Inside a drone's battery, a 3.9 kg stack of pouch cells must not rattle against its aluminium case in flight or in a hard landing of about 5 g. The stack's two edge faces are 132 mm wide and 190 mm high, and each stands 2.2 mm from a flat case wall; the stack is pushed in lengthwise with these parts already on it. One goes on each face, so 6,000 are needed a year.

The gap is narrow and varies with the cells, so the filler must give. A 3 mm foam sheet in a 2.2 mm gap is squeezed by 0.8 mm, a good quarter, and still presses if the gap opens a little.

The pad is 170 × 124 mm. It stops 10 mm short of the stack's ends and 4 mm short of its sides, so it doesn't hang over an edge and roll up as the stack slides in. Corners are rounded to 4 mm for the same reason. The pad is glued to the stack.

At 5 g the cells push with 3.9 × 9.81 × 5 = 191 N. Over 21,000 mm² that is 9 kPa, light enough for soft foam. A flat outline with no holes is die-cut from sheet.

CAD program (FreeCAD, mm):

```python
"""Cell pad."""

import FreeCAD as App
import Part
from FreeCAD import Vector

CELLS, CELL, CELL_PAD_T = 12, (92, 11, 190), 3  # the pads are squeezed by a good quarter

length = CELL[2] - 20
width = CELLS * CELL[1] - 8
radius = 4
t = CELL_PAD_T

sheet = Part.makeBox(length, width, t, Vector(-length / 2, -width / 2, 0))
upright = [e for e in sheet.Edges if e.BoundBox.ZLength > t / 2]
sheet = sheet.makeFillet(radius, upright)

result = sheet
Part.show(result)
```
